In this gauge a moving cup must carry a jewel and a cross pin that drive the pointer's spindle. Design the piece that holds them. Zero is the cup's front face at rest, forward positive.

- Cup: M5 x 0.5 thread, 5.5 mm deep.
- Flat spring, 0.6 mm thick with a 5.1 mm hole: clamped on the cup's 7.6 mm face and centred. Its arms must flex freely outside that.
- Jewel, 2.5 x 0.6 mm: rear face at -4.8.
- Pin, 0.4 x 1.8 mm: radial, at -1.7, with its tip 0.3 mm from the axis.
- Spindle: carries a 1.5 mm helix through the middle, and a 2 mm collar whose back is at +2.5.
- Fixed plate at +2.5 with an 8.6 mm opening: must stop the cup after 1.3 mm, with about 2 N, without touching the collar.

It is tightened from the side with a spanner. Dry air. 3,000 a year.

One turned piece does it all. Thread, clamping face and jewel bore are cut in one chucking, so the spindle runs true to the cup. Brass C360 suits such fine turning, and the loads are small.

It is 6 mm long, so its front lies at +1.2 and meets the plate after 1.3 mm. The stop is a 10.4 mm flange with 9 mm spanner flats; even across the flats it overlaps the 8.6 mm opening. Beneath it a 7.6 mm face stands 0.15 mm proud and clamps the spring, so the flange stays off the arms. A 5 mm register centres the spring. It is 0.4 mm long, so it ends 0.2 mm short of the cup. At the spring's full 0.6 mm, with a spring rolled 0.02 mm thin, it could land on the mouth of the cup's thread first and leave the spring loose.

The 2 mm bore leaves 0.25 mm round the helix. At the stop the spindle's collar would just meet the bore's mouth, so a 0.4 mm countersink gives it 0.28 mm of clearance.

The pin is cemented in a 0.45 mm hole through one wall of a 4.2 mm neck. That grips 1.1 mm of it and leaves its outer end flush.

CAD program (CadQuery, mm):

```python
"""Seat. z = 0 is its rear end, 4.8 mm behind the cup's front face; z points forward."""

import cadquery as cq

BOND = 0.03
EDGE = 0.2
BOSS_D = 7.6
SEAT_D = 5
SEAT_L = 6
SEAT_THREAD_L = 2.2
SEAT_NECK = 4.2
SEAT_NECK_L = 2.8
FLANGE_D, FLANGE_AF, FLANGE_T, FLANGE_STEP = 10.4, 9, 0.45, 0.15  # the seat's flange meets the fixed plate at the pressure stop
SEAT_SINK = 0.4  # the seat's countersink clears the spindle's collar at that stop
JEWEL_D = 2.5
JEWEL_T = 0.6
LEDGE_D = 2
PIN_HOLE = 0.45
PIN_Z = 3.1

under = SEAT_L - FLANGE_T

flange = (
    cq.Workplane("XY", origin=(0, 0, under))
    .circle(FLANGE_D / 2)
    .extrude(FLANGE_T)
    .intersect(cq.Workplane("XY", origin=(0, 0, under)).rect(2 * FLANGE_D, FLANGE_AF).extrude(FLANGE_T))
)
pin_hole = cq.Workplane("YZ", origin=(0, 0, PIN_Z)).circle(PIN_HOLE / 2).extrude(SEAT_D)

seat = (
    cq.Workplane("XY")
    .circle(SEAT_D / 2)
    .extrude(SEAT_THREAD_L)
    .faces("<Z")
    .edges()
    .chamfer(EDGE)
    .faces(">Z")
    .workplane()
    .circle(SEAT_NECK / 2)
    .extrude(SEAT_NECK_L)
    .faces(">Z")
    .workplane()
    .circle(SEAT_D / 2)
    .extrude(under - FLANGE_STEP - SEAT_THREAD_L - SEAT_NECK_L)  # centres the flat spring, and ends short of the cup
    .faces(">Z")
    .workplane()
    .circle(BOSS_D / 2)
    .extrude(FLANGE_STEP)  # clamps it on the cup
    .union(flange)
    .faces(">Z")
    .workplane(origin=(0, 0, SEAT_L))
    .cskHole(LEDGE_D, LEDGE_D + 2 * SEAT_SINK, 90)
    .faces("<Z")
    .workplane(origin=(0, 0, 0))
    .hole(JEWEL_D + BOND, JEWEL_T)
    .cut(pin_hole)
)

result = seat
```
